At the end of each cut, a screw on the sinking saw bow presses a limit switch, which stops the blade. The switch needs a post on the carrier.

Heights are from the carrier's flat top.

- Hold the switch upright: 31 mm wide, 62 mm high, its underside at 4 mm. Two M4 screws pass through it, 20 mm apart and 12 mm above its underside.
- Stay in front of the switch's back face. The bow's hinge arm comes down behind that plane.
- With the bow on its stop, the trip screw's head is at 86 mm and has pressed the plunger in by 2 mm. It pushes straight down, 15 mm behind the post.
- Allow the switch to be set by 2 mm up or down; the trip screw does the fine setting.
- Keep the M4 nuts within reach.
- Expect vibration and cutting fluid.
- Make 150 a year.

The post only has to hold a small switch still and let it move a little in height. A flat piece of 6 mm S235 does that. It is laser-cut with its slots and welded upright on the carrier, so no second bracket or screw can work loose.

It is 36 mm wide, 2.5 mm more than the switch on each side, and 44 mm high. So it backs the switch over 40 of its 62 mm. The push on the plunger, 15 mm behind the post, tips the switch's top away from it. The 12 mm of plate below the screws and the screws themselves hold against that, with a pull of 15 / 12 = 1.25 times the push, which is little for two M4 screws.

The two slots are 4.5 mm wide and 8.5 mm long, upright and 20 mm apart. An M4 screw can move 2 mm either way in them. Even at the lowest setting the nuts stay about 10 mm above the carrier, clear of the weld. Weld the post along its front only: the switch's underside then comes down to 2 mm above the carrier, and a bead behind the post would foul it. Finer adjustment isn't needed here, since the trip screw provides it.

The part in OpenSCAD (millimetres):

```openscad
// Switch post. The cut end switch is set roughly in its slots; the trip screw then makes it switch just before the bow meets its stop.
// Drawn flat, as it is cut: y is up, from the switch's underside, 4 above the carrier's top; the switch lies against the face at z = 0.

$fn = 96;

HINGE_Z = 686;
CARRIER_Z = 600;
SWITCH_PLATE_T = 6;
PLUNGER_TOP = 84;
CLEAR_4 = 4.5;  // M4 clearance hole
eps = 0.01;

LIMIT_HOLES = [[-10, 12], [10, 12]];  // small limit switch, 20 apart
LIMIT_FLOAT = 4;
LOW_SWITCH_Z = HINGE_Z + 2 - PLUNGER_TOP;  // pressed in by 2 at the stop

module block(x0, x1, y0, y1, z0, z1) {
    translate([x0, y0, z0])
        cube([x1 - x0, y1 - y0, z1 - z0]);
}

// Slot along y, with float as the travel of its centre
module slot(d, float) {
    hull()
        for (y = [-float / 2, float / 2])
            translate([0, y])
                circle(d = d);
}

module post() {
    difference() {
        block(-18, 18, CARRIER_Z - LOW_SWITCH_Z, 40, 0, SWITCH_PLATE_T);
        for (place = LIMIT_HOLES)
            translate([place[0], place[1], -eps])
                linear_extrude(SWITCH_PLATE_T + 2 * eps)
                    slot(CLEAR_4, LIMIT_FLOAT);
    }
}

post();
```
